- Closes the hole through which a fitter tightens a clamp bolt inside a gear unit.
- Hole: 9 mm diameter, about 14 mm long, in painted cast aluminium; its mouth is the datum.
- Surface round the mouth: 13.5 mm diameter, flat to about 0.15 mm.
- The clamp turns 14 mm below the mouth at its nearest and must not be touched.
- Must keep out water jets and dust to IP65, stand traces of grease, and come out and go back by hand at each motor change.
- 20,000 a year.

Hand removal and a seal in one piece point to a moulded rubber plug with no screw or thread. NBR stands the grease.

The stem is 9.6 mm in a 9 mm hole, so it is squeezed by 0.6 mm all along its straight part. A solid stem would be stiff to push in, so it is hollow, 5.5 mm at its open inner end, with about 2 mm of wall that can give. The last millimetre tapers to 8.4 mm and finds the hole by itself. At 5 mm long it stays 9 mm clear of the turning clamp.

The head is 12.5 mm across and 4 mm high. It overlaps the hole by 1.75 mm all round, which stops the plug from being pushed through and gives fingers or a blade an edge to lift. The hollow tapers slightly, so the plug comes off its core pin.

The part in CadQuery (millimetres):

```python
"""Access plug."""

import cadquery as cq

PLUG, PLUG_STEM = (12.5, 4), (9.6, 5, 5.5)  # the stem's size

(size, height), (stem, length, hollow) = PLUG, PLUG_STEM
section = [(0, height), (size / 2, height), (size / 2, 0), (stem / 2, 0), (stem / 2, 1 - length), (stem / 2 - 0.6, -length),
           (hollow / 2, -length), (hollow / 2 - 0.2, 1), (0, 1)]
plug = (
    cq.Workplane("XZ")
    .polyline(section)
    .close()
    .revolve(360, (0, 0), (0, 1))
    .edges(">Z")
    .fillet(0.8)
    .edges(cq.selectors.NearestToPointSelector((0, 0, 1)))
    .fillet(1)
)

result = plug
```
